- Bottom of a toaster's heating chamber. It lets crumbs through, carries three heater cards and ties the two end walls together.
- Datum: the chamber's middle; heights from the counter.
- Walls: 0.8 mm steel, inner faces at x ±137, with slots 1.2 x 5.6 (upright) at y ±55.8, height 40.
- Cards: 0.5 mm mica at y 0 and ±52; the middle one weighs 52 g, the outer ones 46 g each. Each has tongues 14 mm wide at x 0 and ±120, down to height 33.5.
- Bread stands above y ±26. The racks come down to height 40, the wire grids to 36.7.
- Side shields: inner faces at y ±56.5.
- Crumb tray below: top at 30.5, open between y ±43.
- Estimated to reach 315 °C, with burnt crumbs and steam.
- 100,000 a year.

At 315 °C a zinc coat is out of its range, so the floor is bare stainless 430. It carries little, and 0.4 mm is enough once the long edges are turned up. These skirts are 9 mm high and stand 56 mm from the middle, 0.5 mm inside the shields. They keep the 274 mm span from sagging.

The plate lies at height 35, so its top is 1.3 mm below the grids. Twelve openings of 38 x 26 mm, six under each slot, let crumbs fall inside the tray's edges. The 6 mm webs between them hold the plate together, and the openings take about 39 % of it.

Nine slots, 14.8 x 1 mm, locate the cards' tongues. Each skirt has a 5 mm tab at both ends, which goes through the wall's slot and is folded behind it, so the joint needs no screws. The floor is stamped in a progressive die with these tabs straight; they are folded at assembly.

The model, in FreeCAD:

```python
"""Floor, with its tabs folded as after assembly. Origin in the chamber's middle, on the plate's underside: z = 0 is height 35."""

import math

import FreeCAD as App
import Part
from FreeCAD import Vector

SLOT_Y = 26
CHAMBER = 274
WALL = 0.8
LINER = 0.4
FLOOR_Z = 35
FRAME_Z = 179.5
SKIRT_Y = 56
SKIRT = 9
TAB_W = 5
TAB_LEG = 3
SKIRT_TABS = (FLOOR_Z + 5, FRAME_Z - 5)
CARD_Y = 2 * SLOT_Y
MICA = 0.5
TONGUES = (-120, 0, 120)
TONGUE_W = 14
SIDES = (-1, 1)
X, Y, Z = Vector(1, 0, 0), Vector(0, 1, 0), Vector(0, 0, 1)


def flange(at, out, fold, width, stem, length, t):
    """A flat stem, a bend and its flat leg. at is the middle of the stem's first edge, on the face that the leg folds toward."""
    r = t
    across = out.cross(fold)
    start = at - across * (width / 2)

    def point(x, y):
        return start + out * x + fold * y

    def bend(radius):
        d = radius * math.sqrt(0.5)
        return Part.Arc(
            point(stem, r - radius), point(stem + d, r - d), point(stem + radius, r)
        ).toShape()

    leg = Part.makePolygon([
        point(stem + r, r),
        point(stem + r, r + length),
        point(stem + r + t, r + length),
        point(stem + r + t, r),
    ])
    flat = Part.makePolygon([point(stem, -t), point(0, -t), point(0, 0), point(stem, 0)])
    wire = Part.Wire([bend(r), *leg.Edges, bend(r + t), *flat.Edges])
    return Part.Face(wire).extrude(across * width)


def liner_plate():
    """A plate with slots for the cards, and two skirts with tabs."""
    flat = SKIRT_Y - 2 * LINER
    middle = Vector(0, 0, LINER)
    plate = flange(middle, Y, Z, CHAMBER, flat, SKIRT - 2 * LINER, LINER)
    others = [flange(middle, Y * -1, Z, CHAMBER, flat, SKIRT - 2 * LINER, LINER)]
    for s in SIDES:
        for end in SIDES:
            at = Vector(end * CHAMBER / 2, s * (SKIRT_Y - LINER), SKIRT_TABS[0] - FLOOR_Z)
            others.append(flange(at, X * end, Y * -s, TAB_W, WALL - LINER, TAB_LEG, LINER))
    plate = plate.multiFuse(others).removeSplitter()
    length, width = TONGUE_W + 0.8, MICA + 0.5
    slots = [
        Part.makeBox(length, width, LINER, Vector(x - length / 2, y - width / 2, 0))
        for x in TONGUES
        for y in (-CARD_Y, 0, CARD_Y)
    ]
    return plate.cut(Part.makeCompound(slots))


# crumbs fall through
crumb_holes = []
for i in range(6):
    for s in SIDES:
        hole = Part.makeBox(38, 26, LINER, Vector((i - 2.5) * 44 - 19, s * SLOT_Y - 13, 0))
        corners = [e for e in hole.Edges if e.BoundBox.ZLength > LINER / 2]
        crumb_holes.append(hole.makeFillet(4, corners))

floor = liner_plate().cut(Part.makeCompound(crumb_holes)).removeSplitter()

result = floor
Part.show(result)
```
